A gearmotor lies in a half-round cradle in a fighting robot's nylon body, and needs holding down. When the robot drives upside down, the overhung wheel levers the gearbox out of its cradle: 22 N with all the weight on one wheel, and ten times that on a hard landing.

From the gearbox's axis:

- Gearbox: 22 mm diameter, steel.
- Cradle: 9 mm long along the axis; its top is level with the axis and reaches 18.5 mm to each side. It has two 2.5 mm pilot holes, 12 mm deep, at ±15 mm.
- Room above the cradle: 37.8 mm across, 9.8 mm along the axis, and 14.5 mm up to the lid.
- It must grip without rattle, though body and part both vary by a few tenths.
- Six a year, removable from above.

A strap over the gearbox does the job: a half ring 2.4 mm thick and 9 mm wide, with an ear on each side. It is printed in PA12 powder, as the shape needs no tool at this volume and the load is light.

To grip in spite of the scatter, the ears stand 0.5 mm clear of the cradle. The screws pull them down and squeeze the gearbox before the ears can land.

The 3 mm thread-forming screws sit at ±15 mm, close to the ring, so their heads need hollows in its flanks. About 1.5 mm of wall remains there. A landing puts 110 N on each leg: 110 / (1.5 × 9) = 8 MPa of pull, with some bending on top, against about 45 MPa for the nylon. The ears are 3.5 mm thick and countersunk. The strap's top is 13.4 mm above the axis, 1.1 mm under the lid.

CAD program (CadQuery, mm):

```python
"""Gearmotor clamp. A strap over the gearbox; its ears stand clear of the cradle, so that the screws squeeze."""

import cadquery as cq

M3_HOLE = 3.4
PLASTITE_HEAD = 5.8
GEAR_D = 22
CLAMP_W = 9
CLAMP_SCREW_X = 15
CLAMP_T = 2.4
CLAMP_EAR = 4
CRADLE_X = CLAMP_SCREW_X + 3.5

screws = [(CLAMP_SCREW_X, 0), (-CLAMP_SCREW_X, 0)]

clamp = (
    cq.Workplane("XZ")
    .circle(GEAR_D / 2 + CLAMP_T)
    .extrude(CLAMP_W / 2, both=True)
    .moveTo(0, CLAMP_EAR / 2)
    .rect(2 * CRADLE_X, CLAMP_EAR)
    .extrude(CLAMP_W / 2, both=True)
    .moveTo(0, 0)
    .circle(GEAR_D / 2)
    .cutThruAll()
    .moveTo(0, 0.5 - GEAR_D / 2)
    .rect(3 * CRADLE_X, GEAR_D)
    .cutThruAll()
)
clamp = (
    clamp.copyWorkplane(cq.Workplane("XY", origin=(0, 0, CLAMP_EAR)))
    .pushPoints(screws)
    .circle(PLASTITE_HEAD / 2 + 0.3)
    .extrude(GEAR_D, combine="cut")
    .pushPoints(screws)
    .cskHole(M3_HOLE, PLASTITE_HEAD, 90)
)

result = clamp
```
